A pawl under the deck of a parking crane keeps the car's carrier from rolling off. It turns between two like plates; design one of them. The pivot is the datum, with x toward the deck's end.
- Pawl: 20 mm thick, on a screw with a 20 mm shoulder that passes through both plates.
- A block fixed between the plates stops the pawl's heel, 35 to 75 mm out and 5 to 45 mm up.
- The plates are held between two cross plates, at x = -588 and x = 210 mm.
- The deck's floor lies on top, 50 mm up.
- An actuator's flange below reaches to 60 mm under the pivot.
- A carrier that pushes with 4 kN loads the pivot with 9 kN and the block with 13 kN, shared by the two plates.
- 80 a year.

The plate bridges 798 mm between the two cross plates and holds the pivot on its way. Laser-cut S355, 15 mm thick, does this as a plain rectangle with one hole.

Its upper edge lies 50 mm over the pivot, so the floor rests on it and is welded to it. From there it is 105 mm deep, which leaves 5 mm above the actuator's flange. That is all the depth there is.

The pivot's 9 kN is shared by two plates: 4,500 / (20 x 15) = 15 MPa on the hole's wall. The stop block is welded to the plate's broad face.

A laser-cut hole is too rough for a pivot, and two holes cut apart would bind the screw. The pair is therefore reamed to 20 mm in line. Both plates are painted with the deck.

CAD program (FreeCAD, mm):

```python
"""Pawl cheek. Runs from the actuator's plate to the dock's web; its origin is the pawl's pivot."""

import FreeCAD as App
import Part
from FreeCAD import Vector

DECK_TOP = 1610
JOIST = (60, 100, 5)
JOIST_X = [900 * k for k in range(-2, 3)]
DOCK_Z = 1460
DOCK_STROKE = 100
DOCK_TOP = DECK_TOP - DOCK_Z
DOCK_FACE = 2840
DOCK_BARREL = (52, 80, 200)
DOCK_BOLT = (50, 490)
DOCK_PIN_Z = 30
DOCK_WEB_X, DOCK_BOLT_X = DOCK_FACE - DOCK_BARREL[2], DOCK_FACE - DOCK_BOLT[1]
ACTUATOR_PLATE = (140, 270, 12)
ACTUATOR_X = JOIST_X[-1] + JOIST[0] / 2 + ACTUATOR_PLATE[2]
PAWL_X = DOCK_BOLT_X + DOCK_PIN_Z + DOCK_STROKE / 2
PAWL_Z = 100
PAWL_CHEEK = (105, 15)
PAWL_SCREW = dict(d=20, long=50, thread=(16, 22), head=(30, 14), key=10)  # ISO 7379


def oblong(x0, x1, y0, y1):
    return [(x0, y0), (x1, y0), (x1, y1), (x0, y1)]


def plate(outline, thick, holes=()):
    """A flat plate about z = 0. holes: diameter and places."""
    points = [Vector(x, y, -thick / 2) for x, y in outline]
    face = Part.Face(Part.makePolygon(points + points[:1]))
    piece = face.extrude(Vector(0, 0, thick))
    for d, places in holes:
        for x, y in places:
            piece = piece.cut(Part.makeCylinder(d / 2, thick + 2, Vector(x, y, -thick / 2 - 1)))
    return piece


top = DOCK_TOP - PAWL_Z

result = plate(oblong(ACTUATOR_X - PAWL_X, DOCK_WEB_X - PAWL_X, top - PAWL_CHEEK[0], top), PAWL_CHEEK[1], [(PAWL_SCREW["d"], [(0, 0)])])
Part.show(result)
```
